A balcony battery needs a front cover, 420 mm wide from height 5 to 258, that hides the screws of its aluminium lid and comes off for service. From the centre line, floor and front plane, the lid's rim ends 5.5 mm back and has windows, open to the sides so that hooks can be pushed free, whose catch faces lie 15.5 mm back and reach 2.2 mm in from (±199, 52) and (±166, 215); its cross ribs, 8 mm back at heights 70, 125 and 180, can take pushes, and it has slots 6 mm wide, 4.9 mm high and 9 mm deep at (±100, 125). It carries two side doors' front journals, 4.7 mm thick and 3.2 mm long, at (±204.75, 9.5) on door ends 8.4 mm back, and a 0.8 mm trim strip leaning back 5° below height 40, and passes a light guide about 6.5 × 17 mm at (184.5, 23.5); sun and frost bring −15 to 75 °C, with 50,000 made a year.

Hooks, pegs and door bearings all have to sit on one thin cover, so I mould it. Polycarbonate stays stiff at 75 °C, and the V0 grade suits a cover in front of a battery.

The wall is 2.5 mm. Four upright ribs behind it meet the lid's cross ribs, so a push on the face goes into the metal. Two pegs in the lid's slots carry the weight. They have more room sideways than up and down, because in the sun each half outgrows the aluminium by about 210 × 0.000045 × 55 = 0.5 mm. The window leaves about 1.3 mm round the light guide for the same reason.

Each hook is an arm 10.2 mm long and 1.4 mm thick that bends 1 mm to snap in: 1.5 × 1.4 × 1 / 10.2² = 2% strain, which polycarbonate bears for a few services. The doors' bearings are 5 mm bores in short bosses. Paint finishes the front.

CAD program (CadQuery, mm):

```python
"""Front panel."""

import math
import cadquery as cq

HALF_W = 210
HEIGHT = 255
CORNER = 5
BOTTOM = 3  # the feet lift the body
TOP = BOTTOM + HEIGHT
PANEL_Y = 5.5
ROOT_R = 0.75
MOULD_R = 0.5
SIDES = (1, -1)  # right, left
BAY_X = 166  # the lid's rim at the upper hooks
STEP_X = 199
RIBS = 29
RIB_FIRST = 10.4
RIB_PITCH = 7.45
RIB_YS = [RIB_FIRST + k * RIB_PITCH for k in range(RIBS)]
BAY_MID = RIB_YS[RIBS // 2]
LOBE_XS = (-150, -50, 50, 150)
PANEL_Z = 5
PANEL_WALL, PANEL_RIM, PANEL_RIB, PANEL_HOLLOW_Z = 2.5, 2.3, 1.1, 19
STRIP_Z, STRIP_T, STRIP_LEAN = 40, 0.8, 5
LAMP_X, LAMP_Z = 184.5, 23.5
GUIDE_WINDOW = [(-3.2, -9), (0.4, -9), (3.8, 1), (3.2, 9), (-0.4, 9), (-3.8, -1)]  # behind the strip
GUIDE_R = 1
PANEL_DRIFT = 0.8
LID_RIB_Y = 8
LID_RIB_XS, LID_RIB_ZS = (-100, 0, 100), (70, 125, 180)
PEGS = [(s * LID_RIB_XS[-1], LID_RIB_ZS[1]) for s in SIDES]
PEG_D = 4.1
PEG_IN = 4
HOOKS, HOOK_W, HOOK_Y = [(STEP_X, 52), (BAY_X, 215)], 8, 15.5  # rim that each hook catches by 1, its height; width; catch face
HOOK = [(1.15, PANEL_WALL), (1.2, PANEL_Y), (2.45, PANEL_Y, MOULD_R), (2.5, HOOK_Y + 0.2, 0.3), (1.25, HOOK_Y + 0.2),
        (1.3, HOOK_Y + 0.8), (2.65, HOOK_Y + 3), (3.7, HOOK_Y + 3), (3.9, PANEL_WALL)]  # in from that rim, and y
DOOR_X, DOOR_SKIN, DOOR_RIB, DOOR_L = 207.5, 2.5, 3, (RIBS - 1) * RIB_PITCH + 4
DOOR_T = DOOR_SKIN + DOOR_RIB
HINGE_X = DOOR_X - DOOR_T / 2
HINGE_Z = 9.5
JOURNAL_L = 3.2
JOURNAL_BORE = 5
DOOR_PLAY = 0.5  # at each end; in the sun a door outgrows the housing by as much
BEARING_D = 7.5


def tan(degrees):
    return math.tan(math.radians(degrees))


def to_front(y, z=0.0):
    """Workplane in x and z that extrudes towards the front."""
    return cq.Workplane("XZ", origin=(0, y, z))


def to_rear(y):
    """Workplane in z and x that extrudes towards the rear."""
    return cq.Workplane("ZX", origin=(0, y, 0))


def beside(points):
    """A profile in y and z, over the whole width."""
    return cq.Workplane("YZ", origin=(-HALF_W, 0, 0)).polyline(points).close().extrude(2 * HALF_W)


def rounded(w, h, r):
    return cq.Sketch().rect(w, h).vertices().fillet(r)


def bosses(places, d, y, height, draft):
    """Round bosses whose top, d across, lies at y."""
    return (
        to_rear(y - height)
        .pushPoints([(z, x) for x, z in places])
        .circle(d / 2 + height * tan(draft))
        .extrude(height, taper=draft)
    )


def cores(places, d, y, depth, draft=0):
    """Pins with a rounded tip for blind holes, d across at y."""
    pins = to_front(y).pushPoints(places).circle(d / 2)
    pins = pins.extrude(depth, taper=draft) if draft else pins.extrude(depth)
    return pins.faces("<Y").edges().fillet(MOULD_R)


lean = STRIP_Z * tan(STRIP_LEAN)
seat = STRIP_T / math.cos(math.radians(STRIP_LEAN))
peg_y = LID_RIB_Y + PEG_IN

panel = (
    to_front(PANEL_Y, (PANEL_Z + TOP) / 2)
    .placeSketch(rounded(2 * HALF_W, TOP - PANEL_Z, CORNER))
    .extrude(PANEL_Y, taper=1.5)
    .faces("<Y").edges().fillet(0.6)
)

# seat of the strip
seat_top = (seat - 0.2 * tan(STRIP_LEAN), STRIP_Z + 0.2)
strip = (
    beside([(-1, 0), (seat + lean, 0), seat_top, (-1, STRIP_Z + 0.3)])
    .edges(cq.selectors.NearestToPointSelector((0, *seat_top)))
    .fillet(MOULD_R)
)
panel = panel.cut(strip)

# hollow, with a sloping floor behind the strip
slope_z = STRIP_Z + 0.5 / tan(STRIP_LEAN)
hollow = (
    to_front(PANEL_Y, (PANEL_HOLLOW_Z + TOP) / 2)
    .placeSketch(rounded(2 * (HALF_W - PANEL_RIM), TOP - PANEL_HOLLOW_Z - 2 * PANEL_RIM, CORNER - PANEL_RIM))
    .extrude(PANEL_Y - PANEL_WALL, taper=2)
    .cut(beside([(0, 0), (PANEL_WALL + 0.5 + lean, 0), (PANEL_WALL, slope_z), (0, STRIP_Z + 10)]))
)
panel = panel.cut(hollow)

# ribs that bear on the lid's
rib_h = LID_RIB_Y - PANEL_WALL
rib_l = LID_RIB_ZS[-1] - LID_RIB_ZS[0] + 20
ribs = (
    to_rear(PANEL_WALL)
    .pushPoints([(LID_RIB_ZS[1], x) for x in LOBE_XS])
    .rect(rib_l + 2 * rib_h * tan(1.5), PANEL_RIB + 2 * rib_h * tan(1.5))
    .extrude(rib_h, taper=1.5)
)
panel = panel.union(ribs).union(bosses(PEGS, PEG_D, peg_y, peg_y - PANEL_WALL, 1))

for x, z in HOOKS:
    hook = (
        cq.Workplane("XY", origin=(0, 0, z - HOOK_W))
        .polyline([(x - corner[0], corner[1]) for corner in HOOK])
        .close()
        .extrude(2 * HOOK_W)
    )
    for u, y, *r in HOOK:
        if r:
            hook = hook.edges(cq.selectors.NearestToPointSelector((x - u, y, z))).fillet(r[0])
    spread = 2 * (HOOK_Y + 4) * tan(1)
    hook = hook.intersect(
        cq.Workplane("ZX", origin=(x, 0, z)).rect(HOOK_W + spread, 12 + spread).extrude(HOOK_Y + 4, taper=1)
    )
    panel = panel.union(hook).union(hook.mirror("YZ"))

# roots on the floor of the hollow, but not the bend where the floor begins to slope
panel = (
    panel.edges(
        cq.selectors.BoxSelector(
            (-HALF_W + 2, PANEL_WALL - 0.1, PANEL_HOLLOW_Z), (HALF_W - 2, PANEL_Y - 0.1, TOP), boundingbox=True
        )
    )
    .filter(lambda e: abs(e.Center().z - slope_z) > 0.1)
    .fillet(ROOT_R)
)
panel = panel.cut(cores(PEGS, PEG_D - 2 * PANEL_RIB, peg_y, 2 * PEG_IN, 1))

# the doors' front bearings
bearings = [(s * HINGE_X, HINGE_Z) for s in SIDES]
bearing_y = BAY_MID - DOOR_L / 2 - DOOR_PLAY
panel = (
    panel.union(bosses(bearings, BEARING_D, bearing_y, JOURNAL_L, 1))
    .edges(
        cq.selectors.BoxSelector(
            (-HALF_W + 1, PANEL_Y - 0.1, PANEL_Z + 0.5), (HALF_W - 1, PANEL_Y + 0.1, PANEL_HOLLOW_Z), boundingbox=True
        )
    )
    .fillet(MOULD_R)
    .cut(cores(bearings, JOURNAL_BORE, bearing_y, JOURNAL_L))
)

# window of the light guide, wider towards the rear
window = (
    cq.Workplane("XZ", origin=(LAMP_X, PANEL_Y, LAMP_Z))
    .polyline(GUIDE_WINDOW)
    .close()
    .offset2D(-GUIDE_R)
    .offset2D(GUIDE_R + PANEL_DRIFT + PANEL_Y * tan(2))
    .extrude(PANEL_Y, taper=2)
)
panel = panel.cut(window)

result = panel
```
